This is the moving output of a small linear actuator: a nut on a rotating screw drives it 20 mm out of a barrel. Datum: the axis of the M3 pin at its outer end; distances run rearward.

- A bush 3.7 mm in diameter and 6 long lines the pin's hole.
- Square nut 4.5 × 4.5 × 3.3, centred 26.8 behind the pin; it must not turn or shift.
- The 3 mm screw reaches to 3.9 behind the pin when closed.
- The barrel's mouth is 6.2 × 6.2. Inside, the barrel is 9 wide, with its roof 4.5 above the screw's axis, rounded by 4 at both edges, and two rails 3.1 below.
- End stops allow a rear end no more than 29.8 behind the pin, and a slider's front end no less than 23.8.
- A case screw crosses the barrel 30.9 behind the pin when closed, 3.4 above the drive screw's axis. Its boss, 2.8 wide with 1° of draft, hangs from the roof. On the side away from the contact spring, from 2 off the middle plane outward, a pad round its head reaches to 29 behind the pin and down to 1.5 above the axis.
- A contact spring with two 0.9 mm holes, 1.6 apart, sits on one side, 25.3 behind the pin, 3.15 from the middle plane and centred 1.3 below the screw's axis.
- 50 N both ways, 110 N stalled; 10 N sideways, 22.5 beyond the mouth.
- 20,000 a year.

Eye, hollow stem and slider are one moulding in PA6-GF30, so no joint carries the thrust. One core pin forms the whole bore. It passes out through the nose, so the mould can support it at both ends, and its 0.5° draft widens the bore from 3.2 mm to about 3.8 mm at the rear. The screw clears it everywhere.

The stem is 6 × 6 with flat sides. Side load gives 10 × 22.5 = 225 N·mm at the mouth, about 8 MPa. Beside the bush about 11.7 mm² remain, so a stall gives 9.4 MPa.

The slider is 5 mm long and has 0.1 mm of play to the barrel. Its square pocket opens sideways with a flared mouth, and nips the nut by 0.02 mm at each end against end play. Two 0.8 mm studs take the contact spring and are melted over it.

CAD program (CadQuery, mm):

```python
"""Rod. Eye, hollow stem and slider in one moulding. The studs are melted over the wiper, which is the contact spring.

x runs forward, toward the eye, and z up. The pin's axis is at x = 39, z = 16, and the middle plane is y = 0.
"""

import math
import cadquery as cq

WIDTH = 15
HEIGHT = 21.5
LEDGE_Z, BARREL_W, SHOULDER_R = 12.5, 11, 5
AXIS_Z = HEIGHT - BARREL_W / 2
DRAFT = 1
EYE_X = -3
BARREL_SCREW = (8.1, 19.4, -2.6)
RECESS_R = 1.3
WALL = 1
BOSS_R = 1.4
PAD_WALL = 0.6
ROOM_Z = LEDGE_Z - WALL
BORE_Y = BARREL_W / 2 - WALL
RAIL_Z = 12.9
SLIDE_PLAY = 0.1
NIP = 0.02
FUNNEL = 0.3
OVERTRAVEL = 0.5
EYE_SPAN = 42
ROD_EYE_X = EYE_X + EYE_SPAN
ROD_W, ROD_H, ROD_SIDE_H, ROD_ROUND, NOSE_R, NOSE_ROUND = 6, 6, 5, 0.8, 3.05, 0.5
NOSE_HOLE, CORE_DRAFT = 3.2, 0.5
BUSH_D, BUSH_GRIP = 3.7, 0.03
SLIDER_X, SLIDER_L = 9.7, 5
REAR_STOP = SLIDER_X - OVERTRAVEL
NUT_AF = 4.5
NUT_L = 3.3
POCKET_FLARE = 8
NUT_X = SLIDER_X + (SLIDER_L - NUT_L) / 2
TRACK_H = 3.55
TRACK_MID = RAIL_Z + TRACK_H / 2
WIPER_X, WIPER_Y, WIPER_T, WIPER_ROOT = 14.6, 3.15, 0.12, 1.8
STUDS = [(WIPER_ROOT / 2, y) for y in (-0.8, 0.8)]
STUD_D = 0.8
STUD_HEAD_D = 1.45
STUD_HEAD_H = 0.5


def flared(x0, x1, z0, z1, y0, y1, draft):
    """A side-view rectangle at y0 that widens on its way back to y1."""
    length = y0 - y1
    growth = 2 * length * math.tan(math.radians(draft))
    return (
        cq.Workplane("XZ", origin=((x0 + x1) / 2, y0, (z0 + z1) / 2))
        .rect(x1 - x0, z1 - z0)
        .workplane(offset=length)
        .rect(x1 - x0 + growth, z1 - z0 + growth)
        .loft(ruled=True)
    )


def core_d(x):
    """The rod's bore, which widens from the nose to the slider."""
    return NOSE_HOLE + 2 * (ROD_EYE_X + NOSE_R - x) * math.tan(math.radians(CORE_DRAFT))


def nut_pocket():
    """A seat without draft that nips the nut, behind a flared mouth."""
    half = NUT_AF / 2
    x0, x1 = NUT_X + NIP, NUT_X + NUT_L - NIP
    z0, z1 = AXIS_Z - half + NIP, AXIS_Z + half - NIP
    seat = cq.Workplane("XY").box(x1 - x0, 2 * half, z1 - z0).translate(((x0 + x1) / 2, 0, AXIS_Z))
    return seat.union(flared(x0, x1, z0, z1, -half, -BORE_Y, POCKET_FLARE))


nose_x, head_top, sole = ROD_EYE_X + NOSE_R, STUD_HEAD_D - STUD_HEAD_H / 2, RAIL_Z + 0.02  # with both drafts the sole is 0.1 over the rails

inset = WALL + SLIDE_PLAY
slider = (
    cq.Workplane("XY", origin=(SLIDER_X, 0, ROOM_Z))
    .box(SLIDER_L, BARREL_W - 2 * inset, HEIGHT - inset - ROOM_Z, centered=(False, True, False))
    .edges("|X and >Z")
    .fillet(SHOULDER_R - inset)
)
wiper_room = cq.Workplane("XY", origin=(SLIDER_X - 1, WIPER_Y, 0)).box(
    SLIDER_L + 2, WIDTH - WIPER_Y, RAIL_Z + TRACK_H + 0.2, centered=False
)
slider = slider.cut(wiper_room)

# both ends of the sole are chamfered
slider_end = SLIDER_X + SLIDER_L
envelope = (
    cq.Workplane("XZ")
    .polyline(
        [
            (SLIDER_X + FUNNEL, sole),
            (slider_end - FUNNEL, sole),
            (slider_end, sole + FUNNEL),
            (slider_end, HEIGHT),
            (SLIDER_X, HEIGHT),
            (SLIDER_X, sole + FUNNEL),
        ]
    )
    .close()
    .extrude(ROD_W, both=True, taper=DRAFT)
)
slider = slider.intersect(envelope)

# clears the boss of the barrel's screw, and the pad behind its head
notch_r = BOSS_R + 0.15
notch = (
    cq.Workplane("XZ", origin=(BARREL_SCREW[0] + OVERTRAVEL, 0, BARREL_SCREW[1] + 2))
    .slot2D(4 + 2 * notch_r, 2 * notch_r, 90)
    .extrude(WIDTH, both=True)
)
pad_r = RECESS_R + PAD_WALL + 0.1
pad_room = flared(
    REAR_STOP, NUT_X + 0.1, BARREL_SCREW[1] - pad_r, HEIGHT, BARREL_SCREW[2] + PAD_WALL + 0.1, -WIDTH, DRAFT
)
slider = slider.cut(notch).cut(pad_room)

nose = (
    cq.Workplane("XZ", origin=(ROD_EYE_X / 2, ROD_W / 2, AXIS_Z))
    .slot2D(ROD_EYE_X + 2 * NOSE_R, 2 * NOSE_R)
    .extrude(ROD_W)
    .faces("<Y or >Y")
    .edges()
    .fillet(NOSE_ROUND)
)

# Flat sides, arched top and bottom.
w, h, side = ROD_W / 2, ROD_H / 2, ROD_SIDE_H / 2
rod = (
    cq.Workplane("YZ", origin=(NUT_X + NUT_L / 2, 0, AXIS_Z))
    .moveTo(w, side)
    .threePointArc((0, h), (-w, side))
    .lineTo(-w, -side)
    .threePointArc((0, -h), (w, -side))
    .close()
    .extrude(nose_x - NUT_X)
    .edges("|X")
    .fillet(ROD_ROUND)
    .intersect(nose)
    .union(slider)
)

core = (
    cq.Workplane("XZ", origin=(0, 0, AXIS_Z))
    .polyline([(0, 0), (0, core_d(0) / 2), (nose_x + 1, core_d(nose_x + 1) / 2), (nose_x + 1, 0)])
    .close()
    .revolve(360, (0, 0, 0), (1, 0, 0))
)
eye = (
    cq.Workplane("XZ", origin=(ROD_EYE_X, 0, AXIS_Z))
    .circle((BUSH_D - BUSH_GRIP) / 2)
    .extrude(ROD_W, both=True)
)
rod = rod.cut(core).cut(nut_pocket()).cut(eye)

for x, z in STUDS:
    stud = (
        cq.Workplane("XY", origin=(WIPER_X - x, WIPER_Y, TRACK_MID + z))
        .polyline(
            [
                (0, 0),
                (STUD_D / 2, 0),
                (STUD_D / 2, WIPER_T),
                (STUD_HEAD_D / 2, WIPER_T),
                (head_top / 2, WIPER_T + STUD_HEAD_H),
                (0, WIPER_T + STUD_HEAD_H),
            ]
        )
        .close()
        .revolve(360, (0, 0, 0), (0, 1, 0))
    )
    rod = rod.union(stud)

result = rod
```
